An alternator's two leads leave an oil-filled case through its wall. One part has to seal the opening and hold the two contacts for the regulator outside.

- Opening: oblong with round ends, 20.2 x 14.2 mm. A step stops the plug's nose and a clamp bears on its shoulder. Up to 30 mm long.
- Contacts: two brass sockets, 17 mm long and 5.4 mm in diameter, with 6.2 mm collars, 9 mm apart. The 4 mm pins enter from the nose.
- Leads: two, with 3.85 mm jackets, crimped to the sockets.
- No oil past the outside, or along jackets and brass.
- Up to 104 V AC between contacts; allow 6 mm along the surface.
- Oil at 100 °C, contacts at about 125 °C.
- Pushed in by hand; 20,000 a year.

Sealing inside and outside at once calls for rubber bonded to the leads and sockets, so the plug is transfer moulded over them. HNBR stands hot oil at 125 °C; ordinary nitrile would harden.

The body is 20 x 14 mm, 0.1 mm clear all round, so it slides in. Two ribs, 0.5 mm high, do the sealing with 0.4 mm of squeeze. Both lie over the brass sockets, which back the rubber.

The sockets end 1 mm below the nose, behind 4.6 mm openings. The surface path between them is 1 + 4.4 + 1 = 6.4 mm. At the collars there is 2.8 mm of rubber between them.

The leads enter 5.8 mm apart and spread to 9 mm in gentle curves. They lie side by side in a flatter tail, 9.4 mm thick, behind the rounded shoulder that the clamp bears on. The mould parts through both leads, and pins in a slide hold the sockets and shut their mouths. Overall length is 26 mm.

The part in CadQuery (millimetres):

```python
"""Plug. Solid under both ribs: the rubber lies on the brass sockets, which end just below its face."""

import math

import cadquery as cq

SIDES = (-1, 1)
LEAD_D = 3.85
PLUG_W, PLUG_T, PLUG_L = 20, 14, 26
TAB_W, TAB_T, TAB_WAIST, TAB_L = 19.6, 9.4, 8.4, 11
SHOULDER_Z, SHOULDER_R, NOSE_R = 3, 6.5, 1
RIB_ZS, RIB_H, RIB_R = (16, 22.5), 0.5, 0.6
LEAD_PITCH = 5.8
SOCKET_PITCH, SOCKET_Z, MOUTH_D = 9, 8, 4.6
SOCKET_DEPTH = 10  # for the regulator's split, sprung 4 mm bullet pin
SOCKET_D, SOCKET_L = 5.4, 17
BARREL_AF, BARREL_L = 3.5, 5.5  # as crimped
COLLAR_D, COLLAR_L = 6.2, 1.2


def make_contact_socket():
    """The outside of a crimped barrel, a solid collar that keys it in the rubber and stops oil along the strands, and the socket."""
    socket = cq.Workplane("XY").polygon(6, BARREL_AF / math.cos(math.pi / 6)).extrude(BARREL_L)
    for diameter, length in ((COLLAR_D, COLLAR_L), (SOCKET_D, SOCKET_L - BARREL_L)):
        socket = socket.union(
            cq.Workplane("XY", origin=(0, 0, BARREL_L)).circle(diameter / 2).extrude(length)
        )
    return socket


def buried_lead(side):
    """The room that a lead, spreading to its socket, and the socket take in the plug."""
    start = cq.Vector(side * LEAD_PITCH / 2, 0, 0)
    middle = cq.Vector(side * (LEAD_PITCH + SOCKET_PITCH) / 4, 0, SOCKET_Z / 2)
    end = cq.Vector(side * SOCKET_PITCH / 2, 0, SOCKET_Z)
    first = cq.Edge.makeTangentArc(start, cq.Vector(0, 0, 1), middle)
    second = cq.Edge.makeTangentArc(middle, first.tangentAt(1), end)
    path = cq.Wire.assembleEdges([first, second])
    lead = cq.Workplane("XY").center(start.x, 0).circle(LEAD_D / 2).sweep(path)
    return lead.union(make_contact_socket().translate(end))


def plug_body():
    """The plug's outside: a sealing body with two ribs, and a flatter tab behind a round shoulder."""
    body = (
        cq.Workplane("XY", origin=(0, 0, SHOULDER_Z))
        .slot2D(PLUG_W, PLUG_T)
        .extrude(PLUG_L - SHOULDER_Z)
        .faces("<Z").edges().fillet(SHOULDER_R)
        .faces(">Z").edges().fillet(NOSE_R)
    )
    tab_ends = (
        cq.Workplane("XY")
        .rarray(TAB_W - TAB_T, 1, 2, 1)
        .circle(TAB_T / 2)
        .extrude(TAB_L)
    )
    tab = (
        cq.Workplane("XY")
        .rect(TAB_W - TAB_T, TAB_WAIST)
        .extrude(TAB_L)
        .union(tab_ends)
        .edges("|Z")
        .filter(lambda e: abs(e.Center().x) < TAB_T / 2)
        .fillet(TAB_T / 2)
    )
    body = body.union(tab)
    for z in RIB_ZS:
        path = cq.Workplane("XY", origin=(0, 0, z)).slot2D(PLUG_W, PLUG_T)
        rib = (
            cq.Workplane("YZ")
            .center(PLUG_T / 2 + RIB_H - RIB_R, z)
            .circle(RIB_R)
            .sweep(path)
        )
        body = body.union(rib)
    return body


plug = plug_body()
for side in SIDES:
    plug = plug.cut(buried_lead(side))

result = (
    plug.copyWorkplane(cq.Workplane("XY", origin=(0, 0, PLUG_L)))
    .pushPoints([(side * SOCKET_PITCH / 2, 0) for side in SIDES])
    .hole(MOUTH_D, SOCKET_DEPTH)
)
```
